The legs of a small foosball table end in a flat, painted foot of 84 by 12 mm. Something must go between that foot and the furniture below.

- It must keep the table from skating when players jerk the rods, and must not scratch a polished top.
- One foot may press down with 150 N.
- The foot's hard edges must not touch the tabletop, even if the piece is stuck on up to 1 mm out of place.
- Thickness: 3 mm at most, and the same on all four legs, so that the table doesn't rock.
- Dry indoor use.
- 120,000 a year.

Grip without scratches asks for a soft rubber, and an even thickness asks for sheet. I die cut the pad from 2 mm EPDM and glue it to the foot.

It measures 86 by 14 mm, so it stands 1 mm proud of the foot all round. If it goes on 1 mm off centre, the foot's sides are still covered. Only its sharp corners pass the pad, by less than 1 mm, and they stand 2 mm above the tabletop. The pad's own corners are rounded to 2 mm, which leaves no sharp tip to catch and peel.

Under 150 N the pressure is about 0.15 MPa over the foot's 1,000 mm², so 2 mm of rubber is not squeezed flat. Grip on a polished top is still to be tested.

The model, in OpenSCAD:

```openscad
// Pad.

$fn = 96;

thin_board = 12;
leg_w = 84;
pad_l = leg_w + 2;
pad_w = thin_board + 2;
pad_t = 2;
pad_r = 2;

linear_extrude(pad_t)
    offset(r = pad_r)
        square([pad_l - 2 * pad_r, pad_w - 2 * pad_r], center = true);
```
